- Upright plate across the back of a toy's box. It holds a battery holder on its rear face and the socket for the holder's plug.
- Datum: middle of the lower edge, mm; x right, seen from the front.
- Base: slots 10.3 long at x = ±9.
- Side walls: inner faces at x = ±45, slots 10.3 long centred 19 up.
- Holder: 66 wide, 32 high, middle 16.3 up; two 2.3 mm screws 20 apart enter it through the plate. With cells it weighs 55 g. Its leads leave at x = 33.
- Two gears of 16 radius turn just in front, about x = ±15, 44 up; their rear faces reach 0.3 into the plate's thickness.
- Socket: body 6 x 7.5, rim 8 x 9.5, pushed in from the front. A child must reach the plug from behind, above the holder.
- Dry indoor use; 30,000 a year.

The gears decide this outline. They come down to 28 mm above the base and reach 0.3 mm into the plate's thickness, so the main part stops at 26. The socket has to sit higher, above the holder's top at 32.3. I therefore raise an ear at the right-hand end, from x = 33 to 45 and up to 49 mm. The gear's teeth end at x = 31, which leaves 2 mm.

The socket's opening is centred at x = 39, 42 mm up, close to where the leads come out. It is 5.9 x 7.4 mm, 0.1 under the socket's body, so the socket stays put when the plug is pushed. About 3 mm of wood surrounds it.

The plate is 2.5 mm plywood, cut by laser. Two tabs stand in the base and one enters each side wall, so it cannot lean when cells are pressed in. Two 2.5 mm holes pass the holder's screws.

CAD program (CadQuery, mm):

```python
"""Battery plate."""

import cadquery as cq

T = 2.5  # sheet thickness; 2.3 to 2.7 as delivered
BOX_TAB = 10.5  # tab length in the box
LEAD_IN = 0.4  # chamfer on the tabs
MOUNT_CLEAR = 2.5
BOX_W = 100
LEDGE = 2.5  # base and lid stand proud of the walls
SIDE_X = BOX_W / 2 - LEDGE - T / 2
HOLDER_W = 32
HOLDER_SCREW_PITCH = 20
HOLDER_H_MID = HOLDER_W / 2 + 0.3  # just clear of the base
SOCKET = (6, 7.5, 12)
SOCKET_GRIP = 0.1
SOCKET_X, SOCKET_H = 39, 42  # above the holder, in reach when the rear wall is off
PLATE_TAB_X = 9
PLATE_FOOT = [(15.5, 0), (15.5, 3)]
BATTERY_PLATE_H, BATTERY_TAB_H = 26, 19  # it is tabbed into the base and both side walls
BATTERY_PLATE_WAIST = (20, 12)
EAR_X, EAR_H = 33, 49  # its ear holds the socket
SIDES = (-1, 1)


def tab(length, reach=T):
    """A chamfered tab that points to -y."""
    half = length / 2
    return (
        cq.Workplane("XY")
        .polyline([(-half, 0), (-half, LEAD_IN - reach), (LEAD_IN - half, -reach), (half - LEAD_IN, -reach), (half, LEAD_IN - reach), (half, 0)])
        .close()
        .extrude(T)
    )


def standing_plate(edge):
    """A symmetric inner plate from its right edge, with two tabs for the base."""
    body = cq.Workplane("XY").polyline([*edge, *[(-x, h) for x, h in reversed(edge)]]).close().extrude(T)
    for side in SIDES:
        body = body.union(tab(BOX_TAB).translate((side * PLATE_TAB_X, 0, 0)))
    return body


half = SIDE_X - T / 2
plate = standing_plate([*PLATE_FOOT, BATTERY_PLATE_WAIST, (half, BATTERY_PLATE_WAIST[1]), (half, BATTERY_PLATE_H)])
for side in SIDES:
    plate = plate.union(tab(BOX_TAB).rotate((0, 0, 0), (0, 0, 1), side * 90).translate((side * half, BATTERY_TAB_H, 0)))

ear = (
    cq.Workplane("XY")
    .moveTo(EAR_X, BATTERY_PLATE_H)
    .rect(half - EAR_X, EAR_H - BATTERY_PLATE_H, centered=False)
    .extrude(T)
)
socket_hole = (
    cq.Workplane("XY")
    .moveTo(SOCKET_X, SOCKET_H)
    .rect(SOCKET[0] - SOCKET_GRIP, SOCKET[1] - SOCKET_GRIP)
    .extrude(T)
)
holder_holes = (
    cq.Workplane("XY")
    .pushPoints([(side * HOLDER_SCREW_PITCH / 2, HOLDER_H_MID) for side in SIDES])
    .circle(MOUNT_CLEAR / 2)
    .extrude(T)
)

result = plate.union(ear).cut(socket_hole).cut(holder_holes)
```
